The seal under a centrifuge's lid limits splashes and draught; it need not be gas-tight. It hangs from a flat liner and meets the deck round the rotor's mouth. Measure from the rotor's axis and the deck's top. The mouth is 148 mm across. Round it runs a rebate 2.5 mm deep, 158 mm across at its floor and 160 mm at the top; beyond that the deck is flat. The shut liner lies 6 mm up, and a pad 135 mm across takes its middle. The lid swings on pins 143 mm behind and 12 mm down. Only its weight presses the seal: 4 N at the front edge, 287 mm from the pins, which makes about 8 N at the axis. As the lid comes down, friction in its hinges holds back 2.8 N of the 4 N, which leaves about 2.4 N at the axis. Serum, water and 70% ethanol reach it, at 5 to 40 °C. We need 4,000 a year.

Only about 2.4 N is there to close the joint. Round a 151 mm ring that is 2.4 / 474 = 0.005 N per millimetre, far too little to squeeze a solid section. So I split the work.

A solid bead, 8 mm wide and 8.5 mm high, stands on the rebate's floor and sets the lid's height. Outside it a lip only 0.8 to 0.9 mm thick slopes down to the flat deck. The lip is moulded to reach 1.2 mm below the deck's top, so the shut lid bends it by that much and it follows an uneven deck.

The lid doesn't get there by falling shut. Take the lip as a strip 5.7 mm long and 0.85 mm thick, of rubber at about 3 MPa. Each millimetre of its edge then has a stiffness of 3 × 0.85³ / (4 × 5.7³) = 0.0025 N/mm square to the lip. At its slope of 51°, 1.2 mm of height takes 1.2 × 0.0025 / cos² 51° = 0.0075 N per millimetre, or 3.9 N round the 521 mm edge, and rubbing on the deck adds to that. So the user must press the lid's front down until the bead lands, and the instructions must say so. The lid's weight, 8 N at the axis, then keeps it down.

The bead's foot is rounded to 3 mm. Left square it would be 158.4 mm across and strike the wall of the 158 mm rebate. Its flat top gives the adhesive a band 8 mm wide.

EPDM stands water and ethanol. The ring is pressed from a charge in a mould parted at the lip's outer edge and at the top edge of the bore, which keeps the flash off the bead's foot. The bore's flash is trimmed, so that the top lies flat on the liner.

CAD program (OpenSCAD, mm):

```openscad
// Lid seal. The bead carries the lid. The thin lip outside it is pressed on the deck by the lid's weight.
// The part's z = 0 is the rebate's floor, 2.5 mm below the deck's top. DECK_Z, REBATE_Z and LINER_Z are heights above the bench.

$fn = 360;

DECK_Z = 222;
REBATE_Z = 219.5;
LINER_Z = 228;
SEAL_R = 75.5;
SEAL_W = 8;
LIP_R = 83;
LIP_SQUEEZE = 1.2;

ARC_STEPS = 24;

function unit(v) = v / norm(v);

// The arc of radius r that rounds corner p between its neighbours a and b.
function arc(a, p, b, r) =
    let (
        u = unit(a - p),
        v = unit(b - p),
        half = acos(u * v) / 2,
        centre = p + unit(u + v) * r / sin(half),
        first = p + u * r / tan(half) - centre,
        start = atan2(first.y, first.x),
        sweep = -sign(cross(u, v)) * (180 - 2 * half)
    )
    [for (i = [0 : ARC_STEPS])
        let (t = start + sweep * i / ARC_STEPS)
        centre + r * [cos(t), sin(t)]];

function xy(c) = [c[0], c[1]];

// A polygon; a third number rounds its corner.
module outline(corners) {
    n = len(corners);
    polygon([
        for (i = [0 : n - 1])
            let (c = corners[i])
            each len(c) > 2
                ? arc(xy(corners[(i + n - 1) % n]), xy(c), xy(corners[(i + 1) % n]), c[2])
                : [c]
    ]);
}

// A half section of (r, z) corners, revolved about z.
module turned(corners) {
    rotate_extrude() outline(corners);
}

h = LINER_Z - REBATE_Z;
inner = SEAL_R - SEAL_W / 2;
outer = SEAL_R + SEAL_W / 2;
tip = DECK_Z - REBATE_Z - LIP_SQUEEZE;

turned([
    [inner + 0.3, 0, 3],
    [outer - 0.3, 0, 3],
    [outer - 0.1, h - 2.8],
    [LIP_R, tip],
    [LIP_R + 0.6, tip + 0.5],
    [outer, h - 1.5],
    [outer, h],
    [inner, h]
]);
```
